This piece carries everything on a 33 g indoor quadcopter and guards its rotors. Datum: the floor, midway between the shafts; nose to −y, z up, in mm.

- Motors: four, 7 across and 16 long, upright at (±23.5, ±23.5), undersides at z 2. They enter from above; wires leave below, inward.
- Propellers: 31 across, blades from z 18.7 to 21.8. No wall may touch them.
- Cell: 11.5 wide, 6.5 high, underside at z 5, front at y −22.3. It enters from aft under a 12.4 x 10 x 3 foam pad and swells 0.5.
- Dampers: four, bore 2.8, on both axes 18.03 from the centre, from z 17.8 to 22.2, each under a 1.4 screw.
- Boards: the flight controller, held by the dampers from z 18.8 to 19.6, keeps 18.7 from each shaft, and its tail is 8.2 wide where the canopy rests. The video transmitter lies on the front and rear posts.
- Camera: 9 square, from 5 to 11 behind its lens's face at (0, −35, 19.2), tilted up 20°.
- Canopy: 1.4 screws at (±23.1, 0, 16); tail resting at x ±5, y 24.6, z 22.4.
- Loads: 0.22 N lift a rotor; 2 m falls.
- Width: 95 at most.
- 20,000 a year.

Falls decide the material: polypropylene bends and recovers. At 20,000 a year one injection moulding replaces an assembly whose joints would take the hits.

Each propeller turns in a ring 7 mm high, 0.9 mm clear of its tips. Three struts, 1 mm wide and deepening toward the motor, hold a collar. Under 0.22 N the worst strut sees about 1.3 MPa. Two legs run down from the collar to form the foot, and leave windows for the wires. Eight crush ribs at 6.8 mm grip each can, and ledges support its end cap.

Bridges 1.3 mm thick join the rings and carry the damper posts. Below them hangs the cradle: a bulkhead about 1 mm thick stops the cell, ramps lead it in, and a sloping roof pinches the pad. Above the cell 0.8 mm is free for swelling. The camera sits between two cheeks, 8.92 mm apart at the bottom, on a shelf sloped to its tilt.

Walls draft by 0.6°. Edges where the mould's halves shut on each other lean 3°. Only the canopy's screw pilots need side cores.

CAD program (CadQuery, mm):

```python
"""Frame."""

from math import cos, radians, sin, sqrt, tan
import cadquery as cq

ROTOR = 23.5  # half the distance between neighbouring shafts
DUCT_Z, DUCT_TOP, BEAD_Z = 16, 23, 21.6
LIP_R, LIP_H = 15.7, 0.7
DUCT_BORE = [(16.2, DUCT_Z + LIP_H), (16.4, 19.5), (16.95, DUCT_TOP)]
DUCT_SKIN = [(17.5, 21.2), (17.15, 19), (17, DUCT_Z)]
BEAD_R, RIM_EDGE = 17.8, 0.3
BACK_R = 17.9  # foot of the thick quarter that faces the boards
NOTCHES, NOTCH_DEPTH, NOTCH_RAMP = [(-17, 17), (105, 134), (-134, -105)], 1.2, 3
STRUT_ANGLES, STRUT_W = (0, 139, -139), 1
STRUT_ROOT = (13.8, 16.4)  # its lower and upper edge at the collar
COLLAR_R, COLLAR_Z, COLLAR_TOP = 4.45, 13.5, 17.5
SOCKET_BORE, RIB_BORE, RIB_W, LEG_RIB_TOP = 6.92, 6.8, 0.4, 6  # at the foot, and over the crush ribs
LEG_RIBS, COLLAR_RIBS = (70, 110, 250, 290), (35, 145, 215, 325)
FOOT_R, FOOT_ROUND, FOOT_T, LEDGE_R = 4.25, 2, 1, 2.4
LEG_W_TOP = 5.2
LEAD_IN = 0.3
MOTOR_D = 7
MOTOR_Z = 2
POST = 25.5 / sqrt(2)
BRIDGE_W, BRIDGE_T, BRIDGE_L = 4, 1.3, 15
PAD_D, PAD_TOP, POST_D, POST_TOP = 4.4, 17.8, 2.8, 22.2
PILOT_D, PILOT_DEPTH = 1.1, 4.6
SIDE_BOSS_D, SIDE_BOSS_X = 2.8, 23.1
REST_X, REST_Y, REST_L = 4.4, 24.6, 1.6  # two ledges under the whole wall of the canopy's tail
CELL_W = 11.5
CELL_H = 6.5
CELL_Z = 5
CELL_Y = -22.3
CRADLE_T, CELL_PLAY, CELL_SWELL, RAIL_H, BULKHEAD_T = 0.8, 0.25, 0.8, 2, 1.1
HANGER, HANGER_FOOT = (15.4, 19.2), (12.6, 16)  # from y to y, at the bridge and at the rail
WEB_T, WEB_LEAD = 1.3, 0.9
BARS, RAMP_W, RAMP_L, RAMP_DROP = [(-12.4, -10), (7.4, 12.2)], 9, 3, 1.2  # from y to y; a ramp behind each lifts the cell's nose
CELL_PAD, CELL_PAD_SQUEEZE, CELL_PAD_PINCH, CELL_PAD_TILT = (12.4, 10, 3), 0.65, 0.2, 3
ROOF_T = 1
ROOF_LIP = 1.2
ROOF_FOOT = 7
DRAFT = 0.6
SHUT_OFF = 3  # lean of the edges along which the mould's halves shut on each other
TILT = 20
LENS_Y = -35
LENS_Z = 19.2
HOLDER_AT = 5
HOLDER_W = 9
HOLDER_L = 5
SENSOR_T = 1
CHEEK_X, CHEEK_Z, SHELF_LIP, STOP_CORE_Z = HOLDER_W / 2 - 0.04, 10.4, 0.8, 14.6  # a pocket that pinches the holder
CANOPY_T = 0.7
SKIRT_Z = 22.4
CAMERA_PLANE = cq.Plane(origin=(0, LENS_Y, LENS_Z), xDir=(1, 0, 0), normal=(0, -cos(radians(TILT)), sin(radians(TILT))))


def slope(degrees):
    return tan(radians(degrees))


def by_camera(back, up):
    """y and z of a point so far behind the lens's face and above its axis."""
    point = CAMERA_PLANE.toWorldCoords((0, up, -back))
    return point.y, point.z


def around(tool, radius, start=0):
    """Four copies about the frame's middle, with x along the outward radius."""
    return cq.Workplane("XY").polarArray(radius, start, 360, 4).eachpoint(lambda loc: tool.val().moved(loc))


def motor_seat():
    """The room for a 7 mm motor: a drafted bore with straight crush ribs that grip the can in collar and legs, and ledges under the end cap"""
    foot = SOCKET_BORE / 2
    mouth = foot + (COLLAR_TOP - MOTOR_Z) * slope(DRAFT)
    seat = (
        cq.Workplane("XZ")
        .polyline([(0, FOOT_T), (LEDGE_R - LEAD_IN, FOOT_T), (LEDGE_R, MOTOR_Z), (foot, MOTOR_Z), (mouth, COLLAR_TOP), (0, COLLAR_TOP)])
        .close()
        .revolve()
    )
    for angles, top, lead_in in ((LEG_RIBS, LEG_RIB_TOP, foot), (COLLAR_RIBS, COLLAR_TOP, foot + LEAD_IN)):
        floor = cq.Workplane("XY", origin=(0, 0, MOTOR_Z))
        rib = floor.box(COLLAR_R, RIB_W, top - MOTOR_Z, centered=(False, True, False)).cut(
            floor.circle(RIB_BORE / 2).extrude(top - MOTOR_Z)
        )
        for angle in angles:
            seat = seat.cut(rib.rotate((0, 0, 0), (0, 0, 1), angle))
        seat = seat.union(cq.Solid.makeCone(RIB_BORE / 2 - 0.05, lead_in, 4 * LEAD_IN, pnt=cq.Vector(0, 0, top - 4 * LEAD_IN)))
    return seat


def socket_windows():
    """Two windows below the collar leave a stirrup, whose legs taper toward the foot."""
    foot = LEG_W_TOP / 2 - COLLAR_Z * slope(SHUT_OFF)
    return (
        cq.Workplane("XZ")
        .polyline([(foot, 0), (MOTOR_D, 0), (MOTOR_D, COLLAR_Z), (LEG_W_TOP / 2, COLLAR_Z)])
        .close()
        .extrude(MOTOR_D, both=True)
        .mirror("YZ", union=True)
    )


def duct():
    """One duct with its struts and motor socket, about the shaft; x points outward."""
    socket = (
        cq.Workplane("XZ")
        .polyline([(0, 0), (FOOT_R, 0), (COLLAR_R, DUCT_Z), (COLLAR_R - 0.05, COLLAR_TOP), (0, COLLAR_TOP)])
        .close()
        .revolve()
        .faces("<Z")
        .edges()
        .fillet(FOOT_ROUND)
        .cut(motor_seat())
        .cut(socket_windows())
    )
    # the thick quarter
    quarter = (
        cq.Workplane("XY", origin=(0, 0, DUCT_Z))
        .transformed(rotate=(0, 0, 135))
        .rect(ROTOR, ROTOR, centered=False)
        .extrude(DUCT_TOP - DUCT_Z, taper=-SHUT_OFF)
    )
    back = (
        cq.Workplane("XZ")
        .polyline([(DUCT_BORE[1][0], DUCT_Z), (BACK_R, DUCT_Z), (BEAD_R, DUCT_TOP - RIM_EDGE), (DUCT_SKIN[1][0], DUCT_TOP - RIM_EDGE)])
        .close()
        .revolve()
        .intersect(quarter)
    )
    # flared ring with a lip below and a bead above
    part = (
        cq.Workplane("XZ")
        .moveTo(*DUCT_SKIN[-1])
        .lineTo(LIP_R, DUCT_Z)
        .lineTo(LIP_R, DUCT_Z + LIP_H)
        .lineTo(*DUCT_BORE[0])
        .threePointArc(DUCT_BORE[1], DUCT_BORE[2])
        .lineTo(BEAD_R - RIM_EDGE, DUCT_TOP)
        .lineTo(BEAD_R, DUCT_TOP - RIM_EDGE)
        .lineTo(BEAD_R, BEAD_Z)
        .lineTo(*DUCT_SKIN[0])
        .threePointArc(DUCT_SKIN[1], DUCT_SKIN[2])
        .close()
        .revolve()
        .union(back)
    )
    for start, end in NOTCHES:
        top, floor = (DUCT_SKIN[0][0] * sin(radians((end - start) / 2 - less)) for less in (0, NOTCH_RAMP))
        notch = (
            cq.Workplane("YZ")
            .polyline([(-top, DUCT_TOP), (-floor, DUCT_TOP - NOTCH_DEPTH), (floor, DUCT_TOP - NOTCH_DEPTH), (top, DUCT_TOP)])
            .close()
            .extrude(ROTOR)
        )
        part = part.cut(notch.rotate((0, 0, 0), (0, 0, 1), (start + end) / 2))
    part = part.union(socket)
    strut = (
        cq.Workplane("XZ")
        .polyline([(FOOT_R - 0.2, STRUT_ROOT[0]), (LIP_R + 0.2, DUCT_Z), (LIP_R + 0.2, DUCT_Z + LIP_H), (FOOT_R - 0.2, STRUT_ROOT[1])])
        .close()
        .extrude(STRUT_W / 2, both=True)
    )
    for angle in STRUT_ANGLES:
        part = part.union(strut.rotate((0, 0, 0), (0, 0, 1), angle))
    return part


CRADLE_X = CELL_W / 2 + CELL_PLAY
CRADLE_FLOOR, RAIL_TOP, CELL_TOP = CELL_Z - CRADLE_T, CELL_Z + RAIL_H, CELL_Z + CELL_H
CRADLE_LEAN = (DUCT_Z - CRADLE_FLOOR) * slope(DRAFT)
CRADLE_FRONT = CELL_Y - BULKHEAD_T
CELL_PAD_PLANE = cq.Plane(
    origin=(0, 0, CELL_TOP - CELL_PAD_SQUEEZE), xDir=(1, 0, 0), normal=(0, -sin(radians(CELL_PAD_TILT)), cos(radians(CELL_PAD_TILT)))
)
ROOF_END = CELL_PAD[1] / 2 - CELL_PAD_PINCH + CRADLE_T
CAMERA_L = HOLDER_AT + HOLDER_L + SENSOR_T
SHELF = [by_camera(back, -HOLDER_W / 2) for back in (HOLDER_AT, CAMERA_L)]  # its front and rear edge
LIP = (SHELF[0][0] - CRADLE_T, SHELF[0][1] + SHELF_LIP)
CHEEK_TOP_Y = LIP[0] + 3


def on_roof(along, up):
    """y and z of a point so far aft of the cell pad's middle and above its back."""
    point = CELL_PAD_PLANE.toWorldCoords((0, along, CELL_PAD[2] + up))
    return point.y, point.z


def on_stop(z, behind=0):
    """y and z on the sloping wall behind the camera."""
    return SHELF[1][0] + behind + (z - SHELF[1][1]) * slope(TILT), z


CRADLE_EDGE = [(-HANGER[0], DUCT_Z), (-HANGER_FOOT[0], RAIL_TOP), (-ROOF_FOOT, RAIL_TOP), on_roof(-ROOF_END, ROOF_T), on_roof(ROOF_END, ROOF_T),
               (ROOF_FOOT, RAIL_TOP), (HANGER_FOOT[0], RAIL_TOP), (HANGER[0], DUCT_Z)]


def cradle():
    """Two side frames, a bulkhead that stops the cell's whole face, two floor bars with ramps, a sloping roof for the pad, and a web over the mouth"""
    inside = CRADLE_X + CELL_H * slope(DRAFT)
    web_z = CELL_TOP + CELL_SWELL
    side_view = (
        cq.Workplane("YZ")
        .polyline([(CRADLE_FRONT + CRADLE_LEAN, CRADLE_FLOOR), (HANGER_FOOT[1], CRADLE_FLOOR), (HANGER[1], DUCT_Z), *CRADLE_EDGE[::-1], (CRADLE_FRONT, DUCT_Z)])
        .close()
        .extrude(ROTOR, both=True)
    )
    part = (
        cq.Workplane("XZ")
        .polyline([(0, CRADLE_FLOOR), (inside + CRADLE_T, CRADLE_FLOOR), (inside + CRADLE_T + CRADLE_LEAN, DUCT_Z), (0, DUCT_Z)])
        .close()
        .extrude(ROTOR, both=True)
        .mirror("YZ", union=True)
        .intersect(side_view)
        .cut(cell_room(inside))
    )
    for front, rear in BARS:
        bar = cq.Workplane("XY", origin=(0, (front + rear) / 2, CRADLE_FLOOR)).box(
            2 * inside, rear - front, CRADLE_T, centered=(True, True, False)
        )
        ramp = (
            cq.Workplane("YZ")
            .polyline([(rear, CRADLE_FLOOR), (rear + RAMP_L, CRADLE_FLOOR - RAMP_DROP), (rear + RAMP_L, CELL_Z - RAMP_DROP), (rear, CELL_Z)])
            .close()
            .extrude(RAMP_W / 2, both=True)
        )
        part = part.union(bar).union(ramp)
    front, taper = POST - WEB_T, (DUCT_Z - web_z) * slope(DRAFT)
    web = (
        cq.Workplane("YZ")
        .polyline([(front, web_z), (POST - WEB_LEAD, web_z), (POST, web_z + WEB_LEAD), (POST + taper, DUCT_Z), (front - taper, DUCT_Z)])
        .close()
        .extrude(inside, both=True)
    )
    return part.union(web)


def cell_room(inside):
    """All between the side frames and behind the bulkhead, but for the roof and the two lips that pinch the pad"""
    pad_end, lip_z = ROOF_END - CRADLE_T, -ROOF_LIP
    on_bulkhead = lambda z: (CELL_Y + (z - CELL_TOP) * slope(DRAFT), z)
    behind_bulkhead = (
        cq.Workplane("YZ")
        .polyline([on_bulkhead(CRADLE_FLOOR), (ROTOR, CRADLE_FLOOR), (ROTOR, DUCT_Z), on_bulkhead(DUCT_Z)])
        .close()
        .extrude(ROTOR, both=True)
    )
    roof = (
        cq.Workplane("YZ")
        .polyline([on_roof(-pad_end, 0), on_roof(-pad_end - 0.1, lip_z), on_roof(-ROOF_END - ROOF_T, lip_z), on_roof(-ROOF_END - ROOF_T, ROOF_T),
                   on_roof(ROOF_END + ROOF_T, ROOF_T), on_roof(ROOF_END + ROOF_T, lip_z), on_roof(pad_end + 0.1, lip_z), on_roof(pad_end, 0)])
        .close()
        .extrude(ROTOR, both=True)
    )
    return (
        cq.Workplane("XZ")
        .polyline([(0, CRADLE_FLOOR), (inside, CRADLE_FLOOR), (inside - CRADLE_LEAN, DUCT_Z), (0, DUCT_Z)])
        .close()
        .extrude(ROTOR, both=True)
        .mirror("YZ", union=True)
        .intersect(behind_bulkhead)
        .cut(roof)
    )


def camera_seat():
    """The room above the shelf, with a lead-in for the camera's holder"""
    (front_y, _), (_, rear_z) = SHELF
    mouth = CHEEK_X + (DUCT_Z - rear_z) * slope(DRAFT)
    front_view = (
        cq.Workplane("XZ")
        .polyline([(0, rear_z), (CHEEK_X, rear_z), (mouth, DUCT_Z - LEAD_IN), (mouth + LEAD_IN, DUCT_Z), (mouth + LEAD_IN, DUCT_TOP), (0, DUCT_TOP)])
        .close()
        .extrude(2 * ROTOR)
        .mirror("YZ", union=True)
    )
    return (
        cq.Workplane("YZ")
        .polyline([LIP, (front_y, LIP[1]), *SHELF, on_stop(DUCT_TOP), (LIP[0], DUCT_TOP)])
        .close()
        .extrude(CELL_W, both=True)
        .intersect(front_view)
    )


def camera_shelf():
    """A sloping shelf with a lip, between two cheeks that stand out from the bulkhead; its back wall rises past the lens's axis, to take a hit on the nose"""
    (_, front_z), (rear_y, _) = SHELF
    lean = (DUCT_Z - CHEEK_Z) * slope(DRAFT)
    root = CRADLE_FRONT + CRADLE_LEAN
    front_view = (
        cq.Workplane("XZ")
        .polyline([(0, CHEEK_Z), (CHEEK_X + CRADLE_T, CHEEK_Z), (CHEEK_X + CRADLE_T + lean, DUCT_Z), (0, DUCT_Z)])
        .close()
        .extrude(2 * ROTOR)
        .mirror("YZ", union=True)
    )
    # cored out behind the back wall
    core = (
        cq.Workplane("YZ")
        .polyline([on_stop(CHEEK_Z, CRADLE_T), (root, CHEEK_Z), (root, STOP_CORE_Z), on_stop(STOP_CORE_Z, CRADLE_T)])
        .close()
        .extrude(CHEEK_X, both=True)
    )
    return (
        cq.Workplane("YZ")
        .polyline([(LIP[0], front_z - CRADLE_T + LEAD_IN), (rear_y, CHEEK_Z), (root, CHEEK_Z), (root, DUCT_Z), (CHEEK_TOP_Y, DUCT_Z), LIP])
        .close()
        .extrude(CELL_W, both=True)
        .intersect(front_view)
        .cut(camera_seat())
        .cut(core)
    )


def post():
    """A seat and a pin for one damper, from the bridge's underside"""
    seat, top, pin = PAD_TOP - DUCT_Z, POST_TOP - DUCT_Z, POST_D / 2
    lean = (top - seat) * slope(DRAFT)
    return (
        cq.Workplane("XZ")
        .polyline([(0, 0), (PAD_D / 2, 0), (PAD_D / 2 - lean, seat), (pin + lean / 2, seat), (pin - lean / 2, top - LEAD_IN), (pin - LEAD_IN, top), (0, top)])
        .close()
        .revolve()
    )


def side_planes(x):
    """The planes of the two canopy screws, facing outward."""
    return [cq.Plane(origin=(side * x, 0, DUCT_Z), xDir=(0, 1, 0), normal=(side, 0, 0)) for side in (1, -1)]


def make_frame():
    bridge = cq.Workplane("XY", origin=(0, 0, DUCT_Z)).box(BRIDGE_W, BRIDGE_L, BRIDGE_T, centered=(True, True, False))
    rest_w = ROTOR - DUCT_SKIN[0][0] - REST_X
    rest_x = REST_X + rest_w / 2
    rests = (
        cq.Workplane("XY", origin=(0, 0, BEAD_Z))
        .pushPoints([(rest_x, REST_Y), (-rest_x, REST_Y)])
        .rect(rest_w, REST_L)
        .extrude(SKIRT_Z - BEAD_Z, taper=DRAFT)
    )
    part = (
        around(duct(), ROTOR * sqrt(2), 45)
        .union(around(bridge, POST))
        .union(around(post().translate((0, 0, DUCT_Z)), POST))
        .union(cradle())
        .union(camera_shelf())
        .union(rests)
    )
    for plane in side_planes(SIDE_BOSS_X):
        part = part.union(cq.Workplane(plane).circle(SIDE_BOSS_D / 2).extrude(-PILOT_DEPTH))
        part = part.cut(cq.Workplane(plane).circle(PILOT_D / 2).extrude(-(PILOT_DEPTH - CANOPY_T)))
    lean = PILOT_DEPTH / 2 * slope(DRAFT)
    pilot = cq.Solid.makeCone(PILOT_D / 2 - lean, PILOT_D / 2 + lean, PILOT_DEPTH, pnt=cq.Vector(0, 0, POST_TOP - PILOT_DEPTH))
    return part.cut(around(cq.Workplane(obj=pilot), POST))


result = make_frame()
```
